Inside a shower column, water for the body jets runs up a small copper pipe. At the first jet above the mixer, part of it must branch off while the rest goes on to the next jet. This part makes the branch and holds the jet.

Measured back from the face on which the jet stem's shoulder lands:
- Stem: M10 × 1, 6.5 mm long, with a 14.9 mm shoulder, tightened to 4 N m. An O-ring of 10 × 1.5 mm seals it.
- Two 8 × 1 mm copper pipes, from above and below, centred 11 mm back, with ends 6 mm from the stem's axis.
- Column's inner back wall: 16.1 mm back.
- Another pipe passes on one side, 12 mm from the stem's axis.
- Water to 5 bar. Joints can't be reached later.
- 5,000 a year.

The stem and both pipes meet at right angles, so a short round bar with cross drillings does the job. It is CW617N brass, 22 mm across, which clears the passing pipe by 1 mm, and 16 mm long, which leaves a 0.1 mm solder gap at the back wall.

The front has a recess of 13.4 mm, 1.2 mm deep. It squeezes the 1.5 mm O-ring by 20% and leaves metal outside it for the stem's shoulder. The thread runs to 8 mm, past the stem's tip. A 9 mm hole goes on to 14.2 mm, just beyond the 6 mm waterways, and leaves a 1.8 mm floor.

Each pipe enters an 8.1 mm seat, 5 mm deep, and stops on a shoulder. The 0.05 mm gap all round draws in silver braze, which suits a joint that nobody can reach again. The waterway lies below the stem's tip, so the tip doesn't block it.

The model, in FreeCAD:

```python
"""Tee boss."""

import FreeCAD as App
import Part
from FreeCAD import Vector

M10 = (10, 1)
GLAND_DEPTH = 1.2
BRAZE_GAP = 0.1
JET_TUBE_D = 8
TUBE_WALL = 1
BOSS_D, BOSS_L, BOSS_GLAND, BOSS_THREAD, BOSS_DEPTH, BOSS_PORT, BOSS_STOP = 22, 16, 13.4, 8, 14.2, 11, 6


def tube_socket(body, d, lap, depth, point, way):
    """A tube's seat, and the waterway that leads on from its shoulder."""
    seat = Part.makeCylinder((d + BRAZE_GAP) / 2, lap, point, way)
    waterway = Part.makeCylinder(d / 2 - TUBE_WALL, depth, point, way)
    return body.cut(seat).cut(waterway)


def boss(*sides):
    """Takes a jet's stem, and a tube from each of these sides."""
    p = Part.makeCylinder(BOSS_D / 2, BOSS_L, Vector(0, 0, -BOSS_L))
    for d, depth in (
        (BOSS_GLAND, GLAND_DEPTH),
        (M10[0], BOSS_THREAD),
        (M10[0] - M10[1], BOSS_DEPTH),
    ):
        p = p.cut(Part.makeCylinder(d / 2, depth, Vector(0, 0, 0), Vector(0, 0, -1)))
    for side in sides:
        point = Vector(0, side * BOSS_D / 2, -BOSS_PORT)
        way = Vector(0, -side, 0)
        p = tube_socket(p, JET_TUBE_D, BOSS_D / 2 - BOSS_STOP, BOSS_D / 2, point, way)
    return p


result = boss(-1, 1)
Part.show(result)
```
